When a small drone lands tail-low on gravel, the underside of its aluminium floor gets scraped. We want a cheap, replaceable layer there.

Take the midpoint between the battery plug's two screws as the datum. The screws are M3, 30 mm apart across the aircraft, and come up from below through your part and the floor. Their heads are 5.7 mm across and 1.65 mm high. The floor's tail is flat, 38 mm wide, and ends 4.5 mm behind the screws with 4 mm corners. Its underside is 7 mm above level ground; keep at least 3 mm free below everything, heads included. On its centre line the floor has a window 21 mm wide, which ends 0.5 mm ahead of the screws' centres. Unplugging the battery puts 25 N on each screw. The aircraft works in dry, dusty places. 2,000 a year.

The height budget decides the thickness. Of the 7 mm under the floor, the heads take 1.65 mm and 3 mm must stay free, which leaves 2.35 mm. A 1.5 mm sheet fits and keeps 3.85 mm of clearance.

Phenolic laminate is hard, light and cheap to rout. It also stays stiff under the screw heads: 25 N on a 5.7 mm head around a 3.2 mm hole is 25 / 17.5 = 1.4 MPa.

The outline is a strip of 38 x 9 mm that follows the floor's tail and its 4 mm corners, so no edge stands out at the sides or the tail. It is symmetrical and can be turned over when one face is worn. Its front edge, though, is a 1.5 mm step below the floor and can catch a stone when the aircraft slides forward; in the middle it reaches 4 mm under the window, with no floor above it. This edge is drawn square and must get a 1 mm bevel at 45° along its underside, so that stones slide beneath it. The rear edge needs the same bevel along its top, which comes to the front underside when the strip is turned over about its long axis.

One more limit remains. The sheet is too thin to bury the heads, so on flat ground they touch first. The skid guards the floor against stones and rough edges around them.

The part in build123d (millimetres):

```python
"""Tail skid. The origin lies 87 mm ahead of the midpoint between the screws; +y points to the tail, and the top face, z = 1.5, lies against the floor."""

from build123d import *

SIDES = (1, -1)
SKID_T = 1.5
M3_FREE = 3.2
REAR_POST = (10.5, 60)


def mirrored(x, y):
    return [(side * x, y) for side in SIDES]


BOTTOM_TAIL = 91.5
SKID_EDGE = [(19, 82.5, 4), (19, BOTTOM_TAIL, 4)]
XT90_SCREW_X = 15
XT90_Y = 27
PLUG_HOLES = mirrored(XT90_SCREW_X, REAR_POST[1] + XT90_Y)


def outline(corners):
    """A polygon whose corners (x, y, radius) are rounded."""
    with BuildSketch() as sketch:
        Polygon(*[corner[:2] for corner in corners], align=None)
        for x, y, radius in corners:
            if radius:
                fillet(sketch.vertices().sort_by_distance((x, y, 0))[0], radius)
    face = sketch.face()
    return face if face.normal_at().Z > 0 else -face


def other_side(corners):
    return [(-x, y, radius) for x, y, radius in reversed(corners)]


def symmetric(half):
    return outline(half + other_side(half))


edge = symmetric(SKID_EDGE)
with BuildPart() as skid:
    extrude(edge, SKID_T)
    with Locations(PLUG_HOLES):
        Hole(M3_FREE / 2)

result = skid.part
```
